A camera housing sits on a hollow post on the lid of an underwater robot. Your piece runs down inside the post and pulls the housing onto it.

From the top down: the housing's floor is 11 mm thick and has an M16 x 1 thread right through. The post, with its pilot through the lid, is 64 mm long and has a 16.2 mm bore. Below it comes an M16 x 1 nut, 8 mm high, tightened to a clamping force of 6 kN. That force keeps the housing seated when somebody leans on the mast.

Three leads of 3.5, 3.2 and 2 mm pass through the middle, and so does air when the hull is tested by vacuum; keep a passage of at least 10 mm. Nothing may stand up inside the housing. The joint is on the dry side, but damp salt air can reach it. Ten a year.

The piece is a hollow stud, so I start from seamless 316 tube, 16 mm outside with a 2 mm wall, and only face, chamfer and thread it. Stainless steel gives the strength that a thin wall needs, and bears salt air.

The 12 mm bore passes the three leads and the air. The wall is weakest under the thread, where 58 mm² remain: 6,000 / 58 = 103 MPa, about half the proof stress of 316. The post's bore clears the stem by 0.1 mm a side, so the post takes the thrust and the stem only pulls.

Housing, post and nut add up to 11 + 64 + 8 = 83 mm. At 85 mm the stem ends flush with the housing's floor and stands 2 mm out of the nut. Each end has 14 mm of thread, more than the floor or the nut needs. Both ends are alike, so it can't go in the wrong way round. The stem has no shoulder, and the nut's friction would screw it up into the housing. So it is set flush in the floor's thread with strong threadlocker, which must cure before the nut is tightened.

The part in build123d (millimetres):

```python
"""Mast stem. A tube with M16 x 1 at both ends, from the camera housing's floor at z = 0 down through the post to its nut under the lid.

Its bore is open: the leads' plugs pass through it, and the hull's vacuum test takes in the camera housing."""

from build123d import *

LEAD_IN = 0.5
STEM_D = 16
STEM_WALL = 2
STEM_L = 85
DOWN = (Align.CENTER, Align.CENTER, Align.MAX)

with BuildPart() as stem:
    Cylinder(STEM_D / 2, STEM_L, align=DOWN)
    chamfer(stem.edges().filter_by(GeomType.CIRCLE), LEAD_IN)
    Cylinder(STEM_D / 2 - STEM_WALL, STEM_L, align=DOWN, mode=Mode.SUBTRACT)

result = stem.part
```
